A cloth cuff holds a therapy glove on the wrist. Its tail laps under the wrist and up the little-finger side, and the wearer closes it with the other hand every day. This piece makes the tail hold.

- The tail is at least 21 mm wide. Measured back from its end, its inner face runs straight for 5 mm, round a quarter turn of about 20 mm radius, then flat under the wrist.
- It closes on the cuff's own outer face, which is loop cloth.
- On a 173 mm wrist the lap is about 58 mm. It shrinks by 1 mm for each millimetre of wrist, up to 205 mm.
- At 205 mm, at least 30 mm of the piece must still grip.
- It may add no more than 1 mm between the layers.
- 30,000 a year.

The cuff's outer face is already loop cloth, so the tail only needs hooks. A strip of hook tape does it, cut on a steel-rule die and sewn on flat; it then follows the tail round the wrist. At 0.8 mm it stays within the 1 mm allowed between the layers.

The strip is 15 mm wide, which leaves 6 mm of the narrowest tail for margins, so no hooks stand out beside the cloth. It is about 59 mm long and stops 2 mm short of the tail's end. On the 173 mm wrist all of it grips. At 205 mm the lap has lost 32 mm. With a lap of 58 mm to start from, only about 24 mm of the strip would still lie on loop cloth, 6 mm short of the 30 mm needed, and hooks right out to the tail's end would add only 2 mm. So the cuff's designer is asked to make the tail 6 mm longer at that end, and the strip is drawn for that tail. The lap is then 64 mm on the 173 mm wrist and 32 mm at 205 mm, where 30 mm of the strip grips, some 450 mm² of hooks. That just meets the need, but only on the longer tail. Neither is cut before the cuff's designer has made that change, since on the present tail the strip would stand out 4 mm past the end, with its hooks bare.

The part in FreeCAD (millimetres):

```python
"""Cuff hook, bent as worn on the 173 mm wrist.

The origin is the middle of the cuff's section, with x toward the little-finger side and z toward the back of the wrist.
The strip ends at z = 6, and the lengthened tail 2 mm above it.
"""

import math

import FreeCAD as App
import Part
from FreeCAD import Vector

PATCH_T = 0.8
CUFF_W = 64
CUFF_H = 46
CUFF_R = 20
CUFF_HOOK_W = 15
CUFF_HOOK_X = -6
CUFF_HOOK_END = 6  # for the tail that is 6 mm longer, so that 30 mm grips on a 205 mm wrist


def tail_line(inset, end):
    y = -CUFF_HOOK_W / 2
    x = CUFF_W / 2 - inset
    z = inset - CUFF_H / 2
    r = CUFF_R - inset
    bend_start = Vector(x - r, y, z)
    bend_middle = Vector(x - r + r * math.sqrt(0.5), y, z + r - r * math.sqrt(0.5))
    bend_end = Vector(x, y, z + r)
    return Part.Wire([
        Part.makeLine(Vector(CUFF_HOOK_X, y, z), bend_start),
        Part.Arc(bend_start, bend_middle, bend_end).toShape(),
        Part.makeLine(bend_end, Vector(x, y, end)),
    ])


def band(outer, inner):
    """The section of a strip of cloth between two lines."""
    start, end = [Part.makeLine(outer.Vertexes[i].Point, inner.Vertexes[i].Point) for i in (0, -1)]
    return Part.Face(Part.Wire(outer.Edges + [end] + inner.Edges[::-1] + [start]))


section = band(tail_line(-PATCH_T, CUFF_HOOK_END), tail_line(0, CUFF_HOOK_END))
strip = section.extrude(Vector(0, CUFF_HOOK_W, 0))

result = strip
Part.show(result)
```
